The lower unit of a two-storey bench electroporator needs a bottom shell that carries it and covers the chassis sides up to z 36.5. Datum: middle of the rear end, at the shell's underside; x forward, z up.

- Chassis: floor underside z 8, sides y ±118.5, the bends between them R4 outside. M4 pillars stand over its 4.5 mm holes at x 50 and 230, y ±100.
- End panels, 237 mm wide: x 2 to 4 and 275 to 278, lower edge z 3.5, corners R9. Both stay visible.
- Stick-on feet, 20 mm across: x 34 and 246, y ±86.
- Spills fall through a 20 x 8 mm slot in the chassis at x 253, y 0, long side along x, and must run out.

Both units together weigh an estimated 6.5 kg. A 15 g knock gives 6.5 x 15 x 9.81 = 956 N, or 239 N a pillar. There is 1,000 V inside. It is wiped with 70% ethanol. We need 1,000 a year.

The shell must hold the chassis 8 mm up at four points, leave both ends open and let spills out. At 1,000 a year a mould pays for the rounded edges and the screw seats. ABS V0 is flame-rated, which suits a housing round 1,000 V; its resistance to ethanol is to be tested.

It is a trough with 3 mm walls and 1° draft, so it leaves a two-part mould straight. In the last 1.5 mm at each end the inside of the wall leans 3°, and the mould's halves meet there without scraping. The long edges are R12 outside and R9 inside, which keeps the wall even.

Four 15 mm cups rise to the chassis. A pocket 5.5 mm deep hides each screw head and leaves 2.5 mm to clamp; solid posts would sink. The floor between cup and foot, 21 mm apart, needs a drop test. A 20 x 8 mm slot continues the drain.

The part in build123d (millimetres):

```python
"""X bottom shell."""

from math import radians, tan
from build123d import *

LENGTH, WIDTH, HEIGHT = 280, 245, 101
SHELL_H, WALL, EDGE_R, CORNER_R = 36.5, 3, 12, 5
DRAFT = 1  # the shells' walls and ends lean by this
LEAN = tan(radians(DRAFT))
SHUT_OFF, REBATE_L, REBATE_T = 3, 1.5, 0.2  # inside an open end the wall leans by this angle, at which the mould's halves meet
NOSE_X = 283
PILLAR_Y = 100
REAR_BOSS = 50
FRONT_BOSS = 230
CUP_D = 15
POCKET_D = 10
POCKET_H = 5.5
SHEET = 2
CHASSIS_Z = 8
FLOOR = CHASSIS_Z + SHEET
M4_CLEAR = 4.5
PUSH_X = 246
DRAIN, DRAIN_AT = (20, 8), (PUSH_X + 7, 0)  # through chassis and shell
LOW = (Align.CENTER, Align.CENTER, Align.MIN)
FRONT = (1, 0, 0)
BACK = (-1, 0, 0)


def both(*xs, y=PILLAR_Y):
    return [(x, side * y) for x in xs for side in (-1, 1)]


def outline(*corners):
    """A face from corners (x, y) or (x, y, radius)."""
    with BuildSketch() as face:
        with BuildLine():
            Polyline(*[corner[:2] for corner in corners], close=True)
        make_face()
        for x, y, radius in (corner for corner in corners if len(corner) == 3):
            fillet(face.vertices().sort_by_distance((x, y, 0))[0], radius)
    return face.sketch


def across(side_view, half=WIDTH):
    """A side view drawn out to both sides."""
    with BuildPart() as prism:
        with BuildSketch(Plane.XZ):
            add(side_view)
        extrude(amount=half, both=True)
    return prism.part


def trough(inset, high, draft=DRAFT):
    """The section of a shell that is open upward; inset by the wall, the room inside it."""
    foot = WIDTH / 2 - inset + (EDGE_R - SHELL_H) * LEAN
    low, top = (foot + (z - EDGE_R) * tan(radians(draft)) for z in (inset, high))
    return outline((-low, inset, EDGE_R - inset), (low, inset, EDGE_R - inset), (top, high), (-top, high))


def rebate(front=False, top=False):
    """The room inside a shell's open end, and all that lies before it."""
    with BuildPart() as room:
        with BuildSketch(Plane.YZ.offset(LENGTH - REBATE_L if front else REBATE_L)):
            add(trough(WALL - REBATE_T, SHELL_H + WALL, SHUT_OFF))
        extrude(amount=LENGTH, dir=FRONT if front else BACK)
        if top:
            mirror(about=Plane.XY.offset(HEIGHT / 2), mode=Mode.REPLACE)
    return room.part


def straight_body(inset):
    with BuildPart() as body:
        with BuildSketch(Plane.YZ.offset(-WALL)):
            add(trough(inset, HEIGHT))
        extrude(amount=NOSE_X + 2 * WALL)
    return body.part


END = SHELL_H * LEAN
X_SIDE = [(END, 0), (LENGTH - END, 0), (LENGTH, SHELL_H, CORNER_R), (0, SHELL_H, CORNER_R)]


def blend_roots(body, z, d, radius=1):
    """Rounds the inside corners that are circles of about that diameter at that height."""
    circles = body.edges().filter_by(GeomType.CIRCLE).filter_by(lambda edge: abs(edge.arc_center.Z - z) < 0.01 and edge.is_closed and abs(2 * edge.radius - d) < 0.5)
    fillet(circles, radius)


def screw_cups(shell, places):
    """Cups on which the chassis stands; the screw heads lie in them."""
    with Locations(*places):
        Cone(CUP_D / 2, CUP_D / 2 - CHASSIS_Z * LEAN, CHASSIS_Z, align=LOW)
        Cone(POCKET_D / 2, POCKET_D / 2 - POCKET_H * LEAN, POCKET_H, align=LOW, mode=Mode.SUBTRACT)
        Hole(M4_CLEAR / 2)
    blend_roots(shell, WALL, CUP_D)
    blend_roots(shell, POCKET_H, POCKET_D)


def drain():
    with BuildPart() as slot:
        with BuildSketch(), Locations(DRAIN_AT):
            SlotOverall(*DRAIN)
        extrude(amount=FLOOR)
    return slot.part


with BuildPart() as shell:
    add(straight_body(0))
    add(straight_body(WALL), mode=Mode.SUBTRACT)
    add(across(outline(*X_SIDE)), mode=Mode.INTERSECT)
    add([rebate(), rebate(front=True)], mode=Mode.SUBTRACT)
    screw_cups(shell, both(REAR_BOSS, FRONT_BOSS))
    add(drain(), mode=Mode.SUBTRACT)

result = shell.part
```
